The cap closes one end of a miniature ball carriage and turns two rows of balls back. Widths are from the mid-plane, heights from the bed, depths from its inner face.

- Balls of 1.588 mm arrive at ±4.75 and leave at ±7.75, 4.2 up, turning on a 1.5 mm radius. Inner guides on a 0.8 mm plate face the cap.
- Rail: 9 x 6.5, with a ball groove each side and a slot in its root, 0.6 high, floor at 3.35.
- Body, behind the plate: 2 mm holes, 1.5 deep, at ±8, 7 up, to line up the cap; M1.6 screws at ±5, 8.2 up.
- A 0.4 mm spring wire passes at ±3.65, 4.2 up. Its end bends outward over the cap to 5.45 across, then up to 6.0, and must stay hooked.
- Grease enters at the middle, 8.2 up, through a flat cover outside.

Room: 20 wide, heights 2 to 10, 4 deep. Ball forces are about 0.01 N; 0 to 70 °C. Make 100,000 a year.

Balls must leave the rail, turn and re-enter without a step. With forces near 0.01 N, moulded acetal is strong enough and slides well, and one shot forms every detail.

The cap is 3.1 mm deep. The turns are half-round channels 1.8 mm wide, reaching 2.4 mm deep, with 0.7 mm behind their deepest point. They open toward the body and need no slides. A scoop at each loaded row reaches just past the groove's root into the rail's slot, 0.4 mm high in 0.6 mm. Its tip stands 0.1 mm outside the balls' turning path, so it guides them without a blunt edge in their way.

Two pins of 1.97 mm, 2 mm long, line the channels up with the body. Grease channels 0.5 mm deep run from a 1.4 mm port past the screws to the turns.

The wire's end lies in a groove 0.5 mm deep outside; its toe drops behind a 0.2 mm ridge. Outside and rail opening have 0.5 degree draft.

CAD program (CadQuery, mm):

```python
"""End cap. The face toward the body is z = 0."""

import math

import cadquery as cq

RAIL_W = 9
RAIL_H = 6.5
RAIL_EDGE = 0.3
BALL_X = 4.75
BALL_Y = 4.2
TURN_R, BORE_D = 1.5, 1.8  # U-turn and return bore
TURN_X, BORE_X = BALL_X + TURN_R, BALL_X + 2 * TURN_R
CAP_T = 3.1
CAP_W, CAP_TOP, CAP_BOTTOM, CAP_EDGE, DRAFT = 19.4, 9.6, 2.2, 0.5, 0.5
CAP_GAP = 0.2  # round the rail
SCOOP_R, SCOOP_FROM = 0.65, 0.8  # its tip lies outside the balls' path
PIN_X, PIN_Y, PIN_D, PIN_L, PIN_LEAD = 8, 7, 1.97, 2, 0.2
PORT_Y = 8.2
PORT_D = 1.4
DUCT_Y, DUCT_W, DUCT_DEPTH, DUCT_RING = 7.95, 0.8, 0.5, 1.9  # grease channels
SCREW_X = 5
SCREW_HOLE = 1.8
WIRE_D, BEND_R, LEG, TOE = 0.4, 0.8, 0.2, 1
WIRE_GROOVE, WIRE_SUNK, CATCH = 0.43, 0.5, 0.2  # its seat's width and depth, and the ridge that the toe drops behind
WIRE_X = BALL_X - BORE_D / 2 - WIRE_D / 2
HOOK_Z = CAP_T - WIRE_SUNK + WIRE_D / 2  # in the cap
SIDES = (1, -1)


def pair(x, y):
    return [(x, y), (-x, y)]


def end_outline():
    """The cap's outline at its inner face."""
    return (
        cq.Sketch()
        .push([(0, (CAP_TOP + CAP_BOTTOM) / 2)])
        .rect(CAP_W, CAP_TOP - CAP_BOTTOM)
        .reset()
        .vertices()
        .chamfer(CAP_EDGE)
    )


def rail_window(gap):
    return (
        cq.Sketch()
        .rect(RAIL_W + 2 * gap, 2 * RAIL_H + 2 * gap)
        .vertices()
        .chamfer(RAIL_EDGE + (2 - math.sqrt(2)) * gap)  # keeps the gap even at the corners
    )


def wire_seats():
    """The grooves round the scoops' backs and in the cap's outer face."""
    foot, toe, floor = BALL_X - SCOOP_R, WIRE_X + 2 * BEND_R + LEG, CAP_T - WIRE_SUNK
    half = WIRE_GROOVE / 2
    toe_x, toe_end = toe - WIRE_X, BEND_R + TOE + WIRE_GROOVE
    groove = (
        cq.Workplane("XY", origin=(WIRE_X, BALL_Y, CAP_T))
        .moveTo(BEND_R, -half)
        .lineTo(BEND_R + LEG, -half)
        .tangentArcPoint((toe_x + half, BEND_R), relative=False)
        .lineTo(toe_x + half, toe_end)
        .lineTo(toe_x - half, toe_end)
        .lineTo(toe_x - half, BEND_R)
        .tangentArcPoint((BEND_R + LEG, half), relative=False)
        .lineTo(BEND_R, half)
        .close()
        .extrude(-WIRE_SUNK)
    )
    inner = BEND_R - WIRE_D / 2
    top = CAP_T - HOOK_Z + BEND_R
    bend = (
        cq.Workplane("XZ", origin=(WIRE_X + BEND_R, BALL_Y, HOOK_Z - BEND_R))
        .moveTo(-BEND_R, 0)
        .lineTo(-inner, 0)
        .threePointArc((-inner * math.sqrt(0.5), inner * math.sqrt(0.5)), (0, inner))
        .lineTo(0, top)
        .lineTo(-BEND_R, top)
        .close()
        .extrude(WIRE_GROOVE / 2, both=True)
    )
    ramp = (  # the hook rides up a ramp and over the ridge
        cq.Workplane("XZ", origin=(0, BALL_Y, 0))
        .polyline([(foot, floor), (BALL_X, floor + CATCH), (toe, floor + CATCH), (toe, CAP_T), (foot, CAP_T)])
        .close()
        .extrude(-BEND_R - TOE - WIRE_GROOVE)
    )
    return groove.union(bend).union(ramp).mirror("YZ", union=True)


def grease_ducts():
    """Grease channels from the port, round the screws, to the turns."""
    dx, dy = BORE_X - SCREW_X, BALL_Y - DUCT_Y
    branch = (
        cq.Workplane("XY")
        .center((SCREW_X + BORE_X) / 2, (DUCT_Y + BALL_Y) / 2)
        .slot2D(math.hypot(dx, dy) + DUCT_W, DUCT_W, math.degrees(math.atan2(dy, dx)))
        .extrude(DUCT_DEPTH)
        .mirror("YZ", union=True)
    )
    rings = cq.Workplane("XY").pushPoints(pair(SCREW_X, DUCT_Y)).circle(DUCT_RING / 2).extrude(DUCT_DEPTH)
    return (
        cq.Workplane("XY")
        .center(0, DUCT_Y)
        .rect(2 * SCREW_X, DUCT_W)
        .extrude(DUCT_DEPTH)
        .union(rings)
        .union(branch)
    )


def cap_blank():
    return cq.Workplane("XY").placeSketch(end_outline()).extrude(CAP_T, taper=DRAFT)


cap = cap_blank().cut(cq.Workplane("XY").placeSketch(rail_window(CAP_GAP)).extrude(CAP_T, taper=DRAFT))

# scoops, whose tips reach into the rail's slots and lie on the wires
scoop_plane = cq.Workplane("XY", origin=(0, 0, SCOOP_FROM))
scoops = scoop_plane.pushPoints(pair(BALL_X, BALL_Y)).circle(SCOOP_R).extrude(CAP_T - SCOOP_FROM)
scoop_backs = (
    cq.Workplane("XY", origin=(0, 0, SCOOP_FROM))
    .pushPoints(pair(BALL_X, BALL_Y))
    .rect(BORE_D, WIRE_D)
    .extrude(CAP_T - SCOOP_FROM)
)
cap = cap.union(scoops.union(scoop_backs))

for side in SIDES:  # U-turns
    turn = (
        cq.Workplane("XY", origin=(side * TURN_X, BALL_Y, 0))
        .moveTo(0, -BORE_D / 2)
        .lineTo(TURN_R, -BORE_D / 2)
        .threePointArc((TURN_R + BORE_D / 2, 0), (TURN_R, BORE_D / 2))
        .lineTo(0, BORE_D / 2)
        .close()
        .revolve(180, (0, 0, 0), (0, -1, 0))
    )
    cap = cap.cut(turn)

cap = cap.cut(wire_seats()).cut(grease_ducts())
cap = cap.pushPoints(pair(SCREW_X, PORT_Y)).circle(SCREW_HOLE / 2).cutBlind(CAP_T)
cap = cap.pushPoints([(0, PORT_Y)]).circle(PORT_D / 2).cutBlind(CAP_T)

# pins that line up cap, plate and body
pins = (
    cq.Workplane("XY")
    .pushPoints(pair(PIN_X, PIN_Y))
    .circle(PIN_D / 2)
    .extrude(-PIN_L)
    .faces("<Z")
    .edges()
    .chamfer(PIN_LEAD)
)
cap = cap.union(pins)

result = cap
```
